Each of a servo motor's twelve stator teeth needs a former that insulates and carries its coil: 23 turns of 1.05 mm enamelled wire, 200 V class.

- Tooth: 6 mm wide, stack 71.4 mm long, shoulder at 22.1 mm radius from the motor axis, tip at 34.5 mm. 
- An outer ring, at 180 °C, drops on from the front after winding. Its inner face is twelve flats, one over each tooth, 33.75 mm from the motor axis, with a 6.1 mm notch for each tip. It needs guiding on, and a stop level with the stack's rear face.
- A 1.6 mm circuit board lies 10.2 mm behind that face. Per tooth it has a 2.4 mm locating hole at 33.2 mm radius, and wire holes 34.5 mm out, 4.5 mm to one side of the tooth's centreline and 6.4 mm to the other.
- Room: 8 mm ahead of the stack, 13.2 mm behind it.

240,000 a year.

The shape is a spool with fittings on it, which suits moulding: the main pull runs along the tooth, and two side slides form the winding space. PBT-GF30 V0 insulates, resists flame and melts well above the 180 °C ring.

The barrel wall is 0.9 mm, slightly less toward the ring, where the window widens by 0.5° for release. Its ends are round, 4 mm in radius, so the wire isn't bent sharply. Between the cheeks lie 9.6 mm, enough for nine turns at 1.06 mm pitch; layers of nine, eight and six make 23.

The inner cheek is 11.6 mm wide and the outer 16.8 mm, because the space between teeth widens outwards. Neighbouring inner cheeks clear each other by about 0.3 mm.

A ramped nose at the front leads the ring's notch onto the tooth, and two ledges stop the ring. At the rear, a shelf carries the board, a pointed tab finds its hole first, and two slits hold the wire ends in line with theirs.

The part in CadQuery (millimetres):

```python
"""Bobbin, drawn on a tooth along +x, with x = 0 on the motor's axis, +z toward the front and z = 0 in the middle of the bobbin's window.

STACK_FRONT, STACK_REAR, COIL_Z and LINK_Z are counted from the motor's flange face instead.
"""

import math
import cadquery as cq

SHEET_T, VARNISH = 0.35, 0.007  # self-bonding varnish, both sides together
SHEETS = 200  # the stacks are made to length, within half a sheet
SHEET_PITCH = SHEET_T + VARNISH
STACK = SHEETS * SHEET_PITCH
STACK_FRONT = -24.6
STACK_REAR = STACK_FRONT - STACK
TOOTH_W = 6
TOOTH_ROOT = 22.1
SLOT_TOP = 33.75
TOOTH_END = 34.5
BOBBIN_WALL = 0.9
BOBBIN_PLAY = 0.1
BOBBIN_IN, BOBBIN_OUT = TOOTH_ROOT + BOBBIN_PLAY, SLOT_TOP - 0.15
BARREL_W = TOOTH_W + 2 * (BOBBIN_PLAY + BOBBIN_WALL)
STACK_ROOM = 0.6  # the bobbin's window lies against the stack's front, and is so much longer
LEG_L = STACK + STACK_ROOM
COIL_Z = STACK_FRONT - LEG_L / 2
CHEEK_IN, CHEEK_OUT, CHEEK_R = 11.6, 16.8, 3  # widths and corner of the bobbin's two cheeks
CHEEK_OVER = (7, 7.3)  # past the window's front and rear end
SHELF_OVER = 9.6  # the outer cheek goes on to a shelf that carries the connection board
SHELF_X, SHELF_T = 35.4, 1.2
TAB_T = 0.8
TAB_W = 2
TAB_L = 2.8
LEDGE_H, LEDGE_T = 1, 1.2  # the ring's stop
NOSE_L = 6  # a ramp that leads the ring's notch onto the tooth
WIRE_D, ENAMEL = 1, 0.025
WIRE_PITCH = 1.06
LAYERS = (9, 8, 6)  # 23 turns a coil, four coils a phase: 32 V at 1,000 rpm, 0.52 N m/A, 0.74 ohm between leads, 7.8 A/mm2
LEAD_OUT, LEAD_R = (2, 6.5), 1.1  # start and end of the wire run out to the shelf so far past the window
LINK_T = 1.6
LINK_Z = COIL_Z - LEG_L / 2 - SHELF_OVER


def lean(height, angle):
    return abs(height) * math.tan(math.radians(angle))


def layer_y(layer):
    """The middle of a layer's wires on the +y side; each layer nests in the one below."""
    return (BARREL_W + WIRE_PITCH) / 2 + layer * WIRE_PITCH * math.sin(math.radians(60))


WIRE_OD = WIRE_D + 2 * ENAMEL
COIL_ENDS = [(layer_y(0), -LEG_L / 2 - LEAD_OUT[0]), (-layer_y(len(LAYERS) - 1), -LEG_L / 2 - LEAD_OUT[1])]  # (y, z) where the wire turns outward
SHELF_Z = LINK_Z - COIL_Z
CHEEK_END = LEG_L / 2 + CHEEK_OVER[0]
CHEEKS = [(BOBBIN_IN, CHEEK_IN, 1, -LEG_L / 2 - CHEEK_OVER[1], "|X"), (BOBBIN_OUT, CHEEK_OUT, -1, SHELF_Z, "|X and >Z")]  # outer face, width, way to the coil, rear end, round corners
TAB_X = BOBBIN_OUT - TAB_T / 2


def tooth_way():
    """The window through the bobbin, which widens a little toward the ring, with a relief under each end turn."""
    depth = TOOTH_END - BOBBIN_IN
    wider = lean(depth, 0.5)
    width = TOOTH_W + 2 * BOBBIN_PLAY
    way = (
        cq.Workplane("YZ", origin=(BOBBIN_IN, 0, 0))
        .rect(width, LEG_L)
        .workplane(offset=depth)
        .rect(width + 2 * wider, LEG_L + 2 * wider)
        .loft(ruled=True)
    )
    relief_r = (TOOTH_W - 2) / 2
    for z in (-LEG_L / 2, LEG_L / 2):
        relief = cq.Solid.makeCone(relief_r, relief_r + wider, depth, cq.Vector(BOBBIN_IN, 0, z), cq.Vector(1, 0, 0))
        way = way.union(cq.Workplane(obj=relief))
    return way


def cheek_plate(face, width, rear, corners):
    return (
        cq.Workplane("YZ", origin=(face, 0, (rear + CHEEK_END) / 2))
        .rect(width, CHEEK_END - rear)
        .extrude(2, both=True)
        .edges(corners)
        .fillet(CHEEK_R)
    )


outward = (False, True, False)
bobbin = (
    cq.Workplane("YZ", origin=(BOBBIN_IN, 0, 0))
    .slot2D(LEG_L + BARREL_W, BARREL_W, 90)
    .extrude(BOBBIN_OUT - BOBBIN_IN)
)
for face, width, way, rear, corners in CHEEKS:
    half, thick = width / 2, face + way * BOBBIN_WALL
    thin = thick - way * lean(half, 0.6)
    cheek = (
        cq.Workplane("XY")
        .polyline([(face, -half), (thin, -half), (thick, 0), (thin, half), (face, half)])
        .close()
        .extrude(LEG_L, both=True)
        .intersect(cheek_plate(face, width, rear, corners))
    )
    bobbin = bobbin.union(cheek)

# shelf and tab for the connection board
shelf = cq.Workplane("XY", origin=(BOBBIN_OUT, 0, SHELF_Z)).box(SHELF_X - BOBBIN_OUT, CHEEK_OUT, SHELF_T, centered=outward)
side = [(TAB_W / 2, SHELF_Z), (TAB_W / 2, SHELF_Z - LINK_T), (TAB_W / 5, SHELF_Z - TAB_L)]
tab = (
    cq.Workplane("YZ", origin=(TAB_X, 0, 0))
    .polyline([*side, *[(-y, z) for y, z in side[::-1]]])
    .close()
    .extrude(TAB_T / 2, both=True)
)
bobbin = bobbin.union(shelf).union(tab)

# ledges and nose for the ring
ledge_w = (CHEEK_OUT - BARREL_W) / 2
for way in (-1, 1):
    ledge = cq.Workplane("XY", origin=(BOBBIN_OUT, way * (CHEEK_OUT - ledge_w) / 2, STACK_REAR - COIL_Z - LEDGE_T)).box(
        LEDGE_H, ledge_w, LEDGE_T, centered=outward
    )
    bobbin = bobbin.union(ledge)
root, point, half = LEG_L / 2, LEG_L / 2 + NOSE_L, TOOTH_W / 2
nose_plan = (
    cq.Workplane("YZ", origin=(BOBBIN_OUT, 0, 0))
    .polyline([(-half, root), (half, root), (half - 1, point), (1 - half, point)])
    .close()
    .extrude(2, both=True)
)
nose = (
    cq.Workplane("XZ")
    .polyline([(BOBBIN_OUT, root), (TOOTH_END - BOBBIN_PLAY, root), (BOBBIN_OUT, point)])
    .close()
    .extrude(TOOTH_W, both=True)
    .intersect(nose_plan)
)
bobbin = bobbin.union(nose).cut(tooth_way())

# the slits that hold the wire's two ends, open toward the board
for y, z in COIL_ENDS:
    slit = cq.Workplane("XY", origin=(BOBBIN_OUT - BOBBIN_WALL, y, SHELF_Z)).box(
        SHELF_X - BOBBIN_OUT + BOBBIN_WALL, WIRE_OD, z + LEAD_R - SHELF_Z, centered=outward
    )
    bobbin = bobbin.cut(slit)

result = bobbin
```
